- Guides a polished stainless tube, 19 mm in diameter, that slides in a fixed post and carries a forearm pad. It also serves as the end stop both ways.
- The post is bored 22.5 for 97 mm from its top face, the datum; its outside is 25.
- A locking plunger's nose, 12 in diameter, comes through the post's side 34 below the datum and bears on the tube.
- At the lowest setting a head of 22 on the tube stands 4 above the datum. At the highest, the shoulder of a foot of 21.4 stands 96 below it. Each must stop within 3 mm more.
- Four such posts are welded into one frame, and their tubes are joined at the top, so they are never quite parallel.
- Side load: 50 N, up to 340 above the datum.
- Set by hand, without lubricant. 40 a year.

Steel sliding in steel without grease would scratch and bind, so the sleeve is acetal, turned from rod.

The bore is turned to 19.6, and is about 19.52 once the sleeve is pressed in. The 0.5 mm of play that is left lets four tubes slide that are not quite parallel. The body is 22.58 in diameter, a light press in the 22.5 seat; its thin wall passes the 0.08 on to the bore.

The stops set the length. The body reaches 95 below the post's top and the rim stands 3 above it, so each stop meets 1 mm past its end setting. The rim is 25 across, flush with the post, and keeps the sleeve from being pushed in.

That gives 98 mm of guide. The side load makes 50 x 340 = 17 N m, or about 220 N at the upper edge.

A 14 mm hole in one side passes the plunger's nose, which then also keeps the sleeve from being pulled out.

CAD program (build123d, mm):

```python
"""Guide sleeve. The plunger's nose passes through its side, and so keeps it in the post."""

from build123d import *

LEAD_IN = 0.5
POST_D = 25
POST_TOP = 808
PAD_TOP, PAD_T, PAD_LOWEST, PAD_HIGHEST = 1025, 46, 900, 1200
PAD_DOWN, PAD_UP = PAD_TOP - PAD_LOWEST, PAD_HIGHEST - PAD_TOP
PAD_Z = PAD_TOP - PAD_T  # underside of the pad
FRAME_T = 6
FRAME_Z = PAD_Z - FRAME_T
INNER_LEN = 400
OVERRUN = 1  # the stops lie so far past the end settings
SLEEVE_RIM, SLEEVE_BORE, SLEEVE_SEAT, SLEEVE_HOLE = 3, 19.6, 22.5, 14
SLEEVE_D = SLEEVE_SEAT + 0.08
HEAD_LEN = FRAME_Z - PAD_DOWN - OVERRUN - POST_TOP - SLEEVE_RIM  # it meets the sleeve under the lowest setting
INNER_Z = FRAME_Z - HEAD_LEN - INNER_LEN
SLEEVE_LEN = POST_TOP - INNER_Z - PAD_UP - OVERRUN  # the foot meets it over the highest setting
KNOB_Z = 774


def step(d, z0, z1):
    """A round step about the z axis."""
    return Solid.make_cylinder(d / 2, abs(z1 - z0), Plane.XY.offset(min(z0, z1)))


def bore(d, start, way, depth):
    """A round hole from a point, along a direction."""
    return Solid.make_cylinder(d / 2, depth, Plane(start, z_dir=way))


def rims(builder, *places):
    """The circular edges about the z axis at each (diameter, z)."""
    circles = builder.edges().filter_by(GeomType.CIRCLE)
    return [e for d, z in places for e in circles if abs(2 * e.radius - d) < 1e-3 and (e.arc_center - Vector(0, 0, z)).length < 1e-3]


def sleeve_blank():
    with BuildPart() as sleeve:
        add([step(SLEEVE_D, -SLEEVE_LEN, 0), step(POST_D, 0, SLEEVE_RIM)])
        Hole(SLEEVE_BORE / 2)
        chamfer(rims(sleeve, (POST_D, SLEEVE_RIM), (SLEEVE_D, -SLEEVE_LEN)), LEAD_IN)
    return sleeve.part


with BuildPart() as sleeve:
    add(sleeve_blank())
    add(bore(SLEEVE_HOLE, (0, 0, KNOB_Z - POST_TOP), (0, 1, 0), POST_D), mode=Mode.SUBTRACT)

result = sleeve.part
```
